A pull-out telescope tube, 24.96 mm across, has to be guided, held by friction and stopped where it leaves the barrel. With the barrel's end face as zero, its socket is plain, 28.05 mm across, to 3.6 mm deep and then threaded M28 × 0.5 to 7.7 mm; the tube slides 101.5 mm, and when fully out its lip, 26.6 mm across, must be stopped at 22 mm deep, while closed the next ring has to rest 1.6 mm above zero. A felt strip, 2 mm wide and 1 mm thick, must be squeezed by 0.15 mm against the tube, the loads are 50 N along it and a bending moment of 6.4 N m, and 1,500 are needed a year for outdoor use.

The bending moment asks for a long rigid bore, so the collar is a sleeve reaching the full 22 mm down to the lip. With the 1.6 mm flange it has 23.6 mm of bore at 25 mm, and the tube can tilt only 0.04/23.6 = 1.7 mrad.

The moment puts about 270 N on each end of the bore. Below the thread the sleeve is 26.2 mm across, a 0.6 mm wall, and bends at about 13 MPa.

A plain 28 mm pilot, 2.6 mm long, centres the collar between its flange and its thread. Inside the pilot, a groove of 26.66 mm leaves 0.85 mm for the felt. The flange is 30.5 mm across and knurled, for screwing the collar home.

I turn it from C360 brass, with bore, pilot and thread in one chucking so the tube runs true.

The part in FreeCAD (millimetres):

```python
"""Large collar."""

import math

import FreeCAD as App
import Part
from FreeCAD import Vector

BREAK = 0.2
KNURL_PITCH, KNURL_DEPTH = 0.8, 0.1
THREAD_L, THREAD_LEAD = 3.5, 0.4  # a male thread, and the chamfer that starts it
RELIEF_W = 1.3
RELIEF_CUT = 0.8
RUN_PLAY = 0.04  # on the diameter, off the draw: H7/f7 in its collar, so that the open spyglass droops 1 mm
FELT_T, FELT_W = 1, 2  # the liner: hard felt SAE F-1, 0.15 MPa at 10 %, sorted by thickness to 0.05
FELT_SQUEEZE = 0.15  # waxed, the draw slides at 8.5 N
FERRULE_THREAD = 28
LARGE_D = 25
LARGE_FLANGE_D = 30.5
FLANGE_T, FLANGE_R, FLANGE_LOW_R = 1.6, 0.6, 0.3
COLLAR_L, COLLAR_WALL, PILOT_L = 22, 0.6, 2.6  # a plain pilot under the flange centres the collar
SPIGOT_L = RELIEF_W + THREAD_L
LARGE_COLLAR = (LARGE_D, FERRULE_THREAD, LARGE_FLANGE_D)


def groove_d(tube_d):
    """The floor of the groove whose felt presses on that tube."""
    return tube_d + 2 * (FELT_T - FELT_SQUEEZE)


def boss(d, z0, z1):
    return Part.makeCylinder(d / 2, z1 - z0, Vector(0, 0, z0))


def rim(shape, d, z):
    """The circular edges of that diameter at height z."""
    return [
        e for e in shape.Edges
        if isinstance(e.Curve, Part.Circle)
        and abs(e.Curve.Radius - d / 2) < 1e-5
        and abs(e.Curve.Center.z - z) < 1e-5
    ]


def spigot(thread, z):
    """A male thread that stands on a shoulder at z, with its relief."""
    relief = boss(thread - RELIEF_CUT, z - RELIEF_W, z)
    male = boss(thread, z - SPIGOT_L, z - RELIEF_W)
    male = male.makeChamfer(THREAD_LEAD, rim(male, thread, z - SPIGOT_L))
    return relief.fuse(male)


def knurl(d, z, width):
    """Fine straight teeth round a rim."""
    teeth = round(math.pi * d / KNURL_PITCH)
    tooth = Part.makeBox(
        KNURL_DEPTH * 2, KNURL_PITCH / 3, width,
        Vector(d / 2 - KNURL_DEPTH, -KNURL_PITCH / 6, z - width / 2),
    )
    return [
        tooth.rotated(Vector(0, 0, 0), Vector(0, 0, 1), (180 + 360 * i) / teeth)
        for i in range(teeth)
    ]


def flange(d, thick):
    body = boss(d, 0, thick)
    body = body.makeFillet(FLANGE_R, rim(body, d, thick))
    return body.makeFillet(FLANGE_LOW_R, rim(body, d, 0))


def collar(draw_d, thread, flange_d):
    """A rigid sleeve that carries its draw over its whole length. Flange on z = 0; under it the pilot, with the felt inside, then the thread."""
    body = flange(flange_d, FLANGE_T)
    body = body.fuse(boss(thread, -PILOT_L, 0))
    body = body.fuse(spigot(thread, -PILOT_L))
    body = body.fuse(boss(draw_d + 2 * COLLAR_WALL, -COLLAR_L, 0))
    body = body.cut(boss(draw_d, -COLLAR_L, FLANGE_T))
    body = body.cut(boss(groove_d(draw_d - RUN_PLAY), -FELT_W, 0))
    body = body.removeSplitter()
    body = body.makeChamfer(BREAK, rim(body, draw_d, -COLLAR_L) + rim(body, draw_d, FLANGE_T))
    return body.cut(knurl(flange_d, FLANGE_T / 2, FLANGE_T)).removeSplitter()


result = collar(*LARGE_COLLAR)
Part.show(result)
```
